This is the lower pivot of a monitor arm on a measuring machine: it turns in a fixed bracket and carries the arm's tube. Zero is the upper bush's flange face, on the pivot's axis.

Two bushes, 20 bore and 11.5 long with their flanges, have their flange faces at 0 and −30. Under them come a washer of 1, a disc spring that gives 940 N when pressed to 1.5, and a hard stop disc of 5 with a 14.25 square hole. An M6 screw and washer hold the stack. The square's sides stand 26° clockwise from the arm, seen from above.

The arm is a 30 × 60 steel tube, welded on, rising at 49°. Its middle line crosses the axis at +35.5.

The load is 150 N centred up to 0.5 m out, plus a 100 N hand at up to 0.76 m, downward or sideways against the stop. Make 60 a year.

The load adds up to 75 + 76 = 151 N m. In a 20 mm pin (modulus about 780 mm³) that is 194 MPa. A sideways push of 76 N m against the stop presses the square's flats with about 400 MPa near the corners. Mild steel would yield there, so the part is turned from 42CrMo4 bar in one piece.

The pin is 19.95 mm in diameter, for a running fit in the bushes. Its shoulder lies at −32.5 mm: 30 for the bushes, 1 for the washer and 1.5 for the spring. Tightening the screw fully therefore sets the brake, with nothing to adjust. The square is 4.6 mm long, shorter than the disc, so the screw clamps the disc on the shoulder.

Above, the head is 40 mm in diameter and 109.5 mm high. A flat 12 mm from the axis is 32 mm wide and gives the tube a straight weld. Cut upright at 49°, the tube's end is 91.5 mm tall and lies wholly on it. 42CrMo4 hardens and can crack beside a cold weld, and the arm hangs on this one. The head must therefore be preheated to about 250 °C, welded with low-hydrogen filler and left to cool slowly under a blanket.

CAD program (build123d, mm):

```python
"""Arm knuckle."""

import math
from types import SimpleNamespace as Sizes
from build123d import *

UP = (0, 0, 1)
CUT = Mode.SUBTRACT
LOW = (Align.CENTER, Align.CENTER, Align.MIN)


def pm(half, middle=0):
    """The two values that lie half to each side of the middle."""
    return (middle - half, middle + half)


def polar(radius, angle, z=0):
    return (radius * math.cos(math.radians(angle)), radius * math.sin(math.radians(angle)), z)


def frame(origin, z, x=None):
    return Plane(origin, x_dir=x, z_dir=z).location


PITCH = {2: 0.4, 3: 0.5, 4: 0.7, 5: 0.8, 6: 1, 8: 1.25, 10: 1.5, 12: 1.75, 16: 2, 20: 2.5}
TAP_DRILL = {3: 2.5, 4: 3.3, 5: 4.2, 6: 5, 8: 6.8, 10: 8.5, 20: 17.5}
ARM = Sizes(x=600, swing=236, reach=435, slope=49, root=223, w=30, h=60, wall=3, r=4, range=(0, 120))
ARM_BRACKET_Z, KNUCKLE = (150, 186), Sizes(d=40, top=297, flat=12)
BUSH = Sizes(bore=20, d=23, length=11.5, flange=30, t=1.5)
PIN_D = 19.95
STOP = Sizes(t=5, r=20.3, wall=21, finger=15, square=14, seat=4.6, play=0.25)
ARM_DISC_TURN = 180 - sum(ARM.range) / 2 - ARM.swing


def block(x, y, z, mode=Mode.ADD, r=0, along=Axis.Z):
    """A box between these limits; r rounds the edges that run along one axis."""
    x, y, z = sorted(x), sorted(y), sorted(z)
    box = Solid.make_box(x[1] - x[0], y[1] - y[0], z[1] - z[0], Plane((x[0], y[0], z[0])))
    add(box.fillet(r, box.edges().filter_by(along)) if r else box, mode=mode)


def pins(d, points, way, length, mode=Mode.ADD):
    with Locations(*[frame(p, way) for p in points]):
        Cylinder(d / 2, length, align=LOW, mode=mode)


def holes(d, points, way, depth):
    pins(d, points, way, depth, CUT)


def tapped(m, points, way, depth):
    """Blind threads, drilled two pitches deeper."""
    holes(m, points, way, depth)
    holes(TAP_DRILL[m], points, way, depth + 2 * PITCH[m])


def outline(corners):
    """A closed outline through corners (x, y) or (x, y, radius)."""
    spots, turns = [Vector(*c[:2]) for c in corners], []
    for k, (corner, here) in enumerate(zip(corners, spots)):
        back, on = (spots[k - 1] - here).normalized(), (spots[(k + 1) % len(spots)] - here).normalized()
        r, half = corner[2] if len(corner) > 2 else 0, math.radians(back.get_angle(on)) / 2
        turns.append([here + back * r / math.tan(half), here + (back + on).normalized() * (r / math.sin(half) - r), here + on * r / math.tan(half)] if r else [here])
    edges = []
    for before, turn in zip(turns[-1:] + turns, turns):
        edges.append(Edge.make_line(before[-1], turn[0]))
        if len(turn) == 3:
            edges.append(Edge.make_three_point_arc(*turn))
    return Wire(edges)


def prism(plane, corners, span, mode=Mode.ADD):
    """An outline drawn on a plane and extruded between two distances from it."""
    extrude(plane.offset(min(span)) * Face(outline(corners)), amount=abs(span[1] - span[0]), dir=plane.z_dir, mode=mode)


def turned(profile, mode=Mode.ADD):
    """A profile of (radius, z) revolved about z."""
    revolve(Plane.XZ * Face(outline(profile)), Axis.Z, mode=mode)


def pivot_pin(housing, turn=0):
    """The pin under z = 0 that runs in two bushes, with the stop disc's square and thread at its end."""
    r, shoulder = PIN_D / 2, housing[0] + STOP.t - housing[1] - BUSH.t
    turned([(0, shoulder), (r - 0.5, shoulder), (r, shoulder + 0.5), (r, 0), (0, 0)])
    prism(Plane.XY, [(*polar(STOP.square / math.sqrt(2), turn + a)[:2], 1.5) for a in range(45, 360, 90)], (shoulder - STOP.seat, shoulder))
    tapped(6, [(0, 0, shoulder - STOP.seat)], UP, 12)


high = KNUCKLE.top - ARM_BRACKET_Z[1] - BUSH.t
with BuildPart() as knuckle:
    turned([(0, 0), (KNUCKLE.d / 2, 0), (KNUCKLE.d / 2, high - 1), (KNUCKLE.d / 2 - 1, high), (0, high)])
    pivot_pin(ARM_BRACKET_Z, ARM_DISC_TURN)
    block((KNUCKLE.flat, KNUCKLE.d), pm(KNUCKLE.d), (0, high), CUT)

result = knuckle.part
```
